A small servo has two seams round its case, and both take the same seal. Each servo needs two, so 400,000 a year.

The seal lies in a groove in the lower part and is pressed by a flat face. With the case closed, the groove is 0.7 mm wide and 0.75 mm high; solid pads fix that height. Its inner edge is a rectangle of 38.0 × 17.5 mm with 0.55 mm corner radii, its outer edge one of 39.4 × 18.9 mm with 1.25 mm radii.

Four small screws close the case and the rims are thin plastic, so the closing force has to stay low. The seal must keep out rain, puddles and half an hour under 1 m of water (IP67), and survive being taken out and put back at repair.

A closed ring moulded to the groove's outline has no joint to leak and drops in without stretching. I choose soft silicone, compression moulded, because thin rims and four small screws can't press a hard seal evenly.

The section is 0.5 mm wide and 0.96 mm high. Closed to 0.75 mm, it is squeezed by 0.21 mm, or 22%. Rubber needs somewhere to go: the section has 0.43 mm² and the groove 0.53 mm², so about a fifth stays free and the groove never locks solid.

The centre line is a rectangle of 38.7 × 18.2 mm with 0.9 mm corners, midway between the groove's edges, which leaves 0.1 mm at each side. The section's corners are rounded by 0.24 mm. Top and bottom are alike, so it can't be fitted upside down, and the mould parts at mid-height, away from both sealing lines.

The model, in CadQuery:

```python
"""Seam gasket."""

import cadquery as cq

ROOM_L, ROOM_W, ROOM_R = 38.2, 17.7, 0.65
LIP_PLAY = 0.1
GROOVE_W = 0.7
GASKET_W, GASKET_H, GASKET_R = 0.5, 0.96, 0.24
GASKET_GROW = GROOVE_W / 2 - LIP_PLAY


def room_outline(grow=0.0):
    """The inside of the case walls, grown all round."""
    return (
        cq.Sketch()
        .rect(ROOM_L + 2 * grow, ROOM_W + 2 * grow)
        .vertices()
        .fillet(ROOM_R + grow)
        .reset()
    )


inside = (
    cq.Workplane("XY")
    .placeSketch(room_outline(GASKET_GROW - GASKET_W / 2))
    .extrude(GASKET_H, both=True)
)

gasket = (
    cq.Workplane("XY")
    .placeSketch(room_outline(GASKET_GROW + GASKET_W / 2))
    .extrude(GASKET_H / 2, both=True)
    .cut(inside)
    .faces("<Z or >Z")
    .edges()
    .fillet(GASKET_R)
)

result = gasket
```
